Below the robot's deck, a proximity switch has to see each fork if it sinks past its stowed place, and so stop the lift. Design the holder for that switch; there are two to a robot, 50 a year.

The switch is an M18 x 1 barrel, 60 long, standing upright with a nut above and below, each 24 across flats and 4 high. Its axis lies 42 mm in front of a 6 mm steel cross wall. Heights are from the module's bottom plate: the sensing face goes to 291, and must be adjustable by a few millimetres to set the 8 mm sensing gap. The wall has a large window at this spot whose upper edge is at 235; the wall itself ends at 263, under a bar that projects 12 mm over its front face.

The holder sees only the switch's 60 g and a tug of perhaps 50 N on its cable. Wall and holder belong to one welded frame.

There are just 28 mm of wall between window and bar, so the lug is a flat plate welded on edge in the middle of that band, at height 249. At 6 mm thick it leaves room for the weld above and below, and the upper nut ends at 256, clear of the bar.

The switch's barrel reaches from 231 to 291, so the lug grips it within its threaded length. The two nuts set the height.

The plate is 60 x 36. Its hole of 18.3 lies 42 from the wall and 18 from the free end, which leaves nearly 9 mm of steel round it and a full seat for the nuts. A 50 N tug gives 2.1 N m at the wall, about 10 MPa. I laser-cut it from S355, like the frame it is welded to, and it is coated with it.

CAD program (OpenSCAD, mm):

```openscad
// Stow lug. The origin lies on the switch's axis at mid-thickness, 249 above the bottom plate; z points up, and the wall's face is at x = -42.

$fn = 96;

PILOT = 0.3; // play of a spigot in a cut hole

LID_Y = 204;
CROSS_WALLS_X = [-235, 343, 685];
CROSS_WALL_T = 6;
STOW_AT = [-190, LID_Y];
SWITCH_LUG_T = 6;
STOW_D = 18;

module window(u0, u1, v0, v1) {
    translate([u0, v0])
        square([u1 - u0, v1 - v0]);
}

linear_extrude(height = SWITCH_LUG_T, center = true)
    difference() {
        window(CROSS_WALLS_X[0] + CROSS_WALL_T / 2 - STOW_AT[0], STOW_D, -STOW_D, STOW_D);
        circle(d = STOW_D + PILOT);
    }
```
